A vertical slide finds its home position with a slotted optical sensor on the fixed plate behind it. I need the vane that breaks the beam.

Take the slide's side edge and its underside, which faces the plate, as datums. The edge has two M3 threads, 14 mm apart vertically, 4.5 mm above the underside. With the slide at home, the beam is 3 mm above the upper thread.

The sensor's slot is 5 mm wide, from 1.9 mm inboard of the edge to 3.1 mm outboard. It runs from 1 to 10 mm beyond the underside, towards the plate. At least 6 mm of that depth must be filled.

The beam should break 1 mm before home and stay broken for 5 mm of overtravel above it. The vane carries no load. Indoor air; 300 a year.

A flat vane on the slide's edge already lies in line with the slot, so nothing has to be bent. It is laser cut from 1.21 mm DC01 steel, tumbled and zinc plated. In the 5 mm slot that leaves 1.9 mm on each side.

The vane is 22 mm high and 16 mm wide, with 1 mm corners. It reaches 8 mm beyond the slide's underside, so 7 mm lies in the slot and 2 mm stays free at the slot's floor. Its top edge is 4 mm above the upper screw, which puts it 1 mm past the beam at home. The 21 mm below the beam keep it broken throughout the 5 mm of overtravel.

Two 3.4 mm holes take the M3 screws.

The model, in CadQuery:

```python
"""Z flag. x points up, and the beam is at x = 447 with the slide at home; y points away from the plate, and the slide's underside is at y = 29; the face at z = THIN lies on the slide's edge."""

import cadquery as cq

THIN = 1.21
CLEARANCE = {3: 3.4, 4: 4.5, 5: 5.5, 6: 6.6}
BUFFER_W = 33
X_CARRIAGE_TOP = 37
Z_SEAT = 13
Z_SENSOR_S = 447
Z_FLAG_SCREWS_S = (430, 444)

FLAG_W = BUFFER_W + 0.5


def flag(span, reach, screws):
    return (
        cq.Workplane("XY", origin=(span[0], reach, 0))
        .box(span[1] - span[0], X_CARRIAGE_TOP - reach, THIN, centered=False)
        .edges("|Z")
        .fillet(1)
        .faces(">Z")
        .workplane(origin=(0, 0, 0))
        .pushPoints([(s, FLAG_W) for s in screws])
        .hole(CLEARANCE[3])
    )


result = flag((Z_FLAG_SCREWS_S[0] - 4, Z_SENSOR_S + 1), Z_SEAT + 8, Z_FLAG_SCREWS_S)
```
